In our underwater gripper, a bronze nut pulls this rod back to shut two jaws, with up to 1,100 N, and pushes it 10 mm forward to open them. The rod slides out of the dry barrel into the sea, through two seals.

Distances run rearward from the rod's cross pin, jaws shut:

- Polymer bush, 10 mm bore: 14.1 to 22.1 mm. Ahead of it the bore is 12.5 mm.
- Two O-rings, 9.5 x 1.5 mm: between 24.1 and 30.6 mm.
- Nut: front face at 49.6 mm, tapped M8 x 1.25. A key in the barrel keeps it from turning; its keyway lies in the plane in which the links swing. The lead screw fills the same thread from 61.6 mm back and must not be touched.
- Cross pin: 5 mm across, 10 mm long. It carries two links side by side, each 2.5 mm thick with 4.5 mm end radius, which swing nearly 50° to either side.

The rod is put in from the front, after the seals. 2,000 a year, at depths to 100 m, where the water adds 79 N to the pull on the pin.

Seawater on one side and running seals on the other call for 316 stainless, turned from bar and ground to 9.94 mm where it slides.

The fork decides the front end. Its slot is 5.4 mm wide for two 2.5 mm links and runs 6 mm behind the pin, to clear their ends. Cut into the plain rod, slot and pin hole would leave about 6 mm² of metal, or about 190 MPa at 1,180 N, close to the yield of soft 316. A 12 mm head leaves 19 mm², or about 61 MPa, and still runs in the 12.5 mm bore. Its cone starts 10 mm behind the pin, 4 mm clear of the bush. The pin is a press fit in the cheeks.

At the rear, 9 mm of M8 thread runs up to a shoulder and ends 1 mm short of the lead screw. The shoulder can't stay tight against the nut, since it would stop it at a chance angle: the nut is screwed up to it, then turned back by up to half a turn, or 0.6 mm, until its keyway lines up with the fork's slot. Key and jaws then keep nut and rod from unscrewing. The 6.4 mm relief behind the shoulder carries 34 MPa. The thread is smaller than the seals' bore, and the shoulder is chamfered, so the O-rings are not cut.

CAD program (CadQuery, mm):

```python
"""Push rod, jaws shut. Z runs forward from the gripper's rear face; the cross pin, the brief's datum, lies at z = 259.6."""

import math
import cadquery as cq

NUT_Z = 177
NUT_L = 33
LEAD_D = 8
LEAD_END = 198
ROD_D = 10
PIVOT_Z = 264
LINK_PIN = (6, 26)
LINK_L = 31
LINK_T = 2.5
ROD_PIN_D = 5
ROD_PIN_Z = PIVOT_Z + LINK_PIN[1] - math.sqrt(LINK_L ** 2 - LINK_PIN[0] ** 2)

_rod, _shoulder, FORK = ROD_D / 2 - 0.03, NUT_Z + NUT_L, (2 * LINK_T + 0.4, 6)  # the fork: width, depth behind the pin
FORK_D, FORK_Z = 12, ROD_PIN_Z - FORK[1] - 3  # the rod's head, which leaves the fork its metal beside the pin
PUSH_ROD = [
    (0, LEAD_END + 1),
    (LEAD_D / 2 - 0.8, LEAD_END + 1),
    (LEAD_D / 2, LEAD_END + 1 + 0.8),
    (LEAD_D / 2, _shoulder - 2),
    (LEAD_D / 2 - 0.8, _shoulder - 2),
    (LEAD_D / 2 - 0.8, _shoulder),
    (_rod - 0.6, _shoulder),
    (_rod, _shoulder + 0.6),
    (_rod, FORK_Z - 1),
    (FORK_D / 2, FORK_Z),
    (FORK_D / 2, ROD_PIN_Z + 4.5 - 0.5),
    (FORK_D / 2 - 0.5, ROD_PIN_Z + 4.5),
    (0, ROD_PIN_Z + 4.5),
]

rod = cq.Workplane("XZ").polyline(PUSH_ROD).close().revolve(360, (0, 0), (0, 1))

fork = (
    cq.Workplane("XY", origin=(0, 0, ROD_PIN_Z - FORK[1]))
    .box(FORK_D + 2, FORK[0], 20, centered=(True, True, False))
)
pin_hole = (
    cq.Workplane("XZ", origin=(0, 0, ROD_PIN_Z))
    .circle(ROD_PIN_D / 2 - 0.01)
    .extrude(FORK_D, both=True)
)

result = rod.cut(fork).cut(pin_hole)
```
